Two 3 mm aluminium plates form the centre frame of a cargo drone. Their facing sides must stay 70 mm apart, and they need support between the arm clamps so that they don't bow.

Design the part that does this. At each end it meets a plate with a 4.5 mm hole, through which an M4 × 12 button screw comes from outside. The arms put up to 5.2 kN of compression in a plate's plane; take 2% of it, about 105 N, as the push or pull along this part. The frame vibrates at 30 to 55 Hz and gets damp. Eight go in each aircraft, 1,600 a year. The upper plate comes off for service, so the joint must stand repeated use.

The load is small: the screws' own tension matters more than 105 N. What counts is the exact length, square ends and good threads.

A round post turned from 6061-T6 bar gives all three. It is 70 mm long and 9 mm across, which leaves 2.5 mm of wall round an M4 thread. The ring there has 51 mm² of metal, so 105 N gives only 2 MPa.

Each end has 10 mm of full thread, with the core hole running about 2 mm deeper for the tap. An M4 × 12 screw through a 3 mm plate enters 9 mm, more than twice its diameter, which suits aluminium threads that are undone for service. A 0.4 mm chamfer keeps burrs off the plates. The post is anodised against damp.

CAD program (CadQuery, mm):

```python
"""Spacer post."""

import cadquery as cq

PITCH = {2.5: 0.45, 3: 0.5, 4: 0.7, 5: 0.8, 6: 1.0}
CLAMP_H = 35
POST_D = 9
POST_THREAD = 10


def drill(body, face, d, depth):
    return body.faces(face).workplane(origin=(0, 0, 0)).hole(d, depth)


def tap(body, face, d, depth):
    """A blind thread, with three pitches of core hole under it."""
    body = drill(body, face, d, depth)
    return drill(body, face, d - PITCH[d], depth + 3 * PITCH[d])


def turned(profile):
    """A body of revolution about z, from its (radius, z) corners."""
    return cq.Workplane("XZ").polyline(profile).close().revolve(360, (0, 0), (0, 1))


def post_profile(length):
    r = POST_D / 2
    return [(0, 0), (r - 0.4, 0), (r, 0.4), (r, length - 0.4), (r - 0.4, length), (0, length)]


length = 2 * CLAMP_H

part = turned(post_profile(length))
for face in ("<Z", ">Z"):
    part = tap(part, face, 4, POST_THREAD)

result = part
```
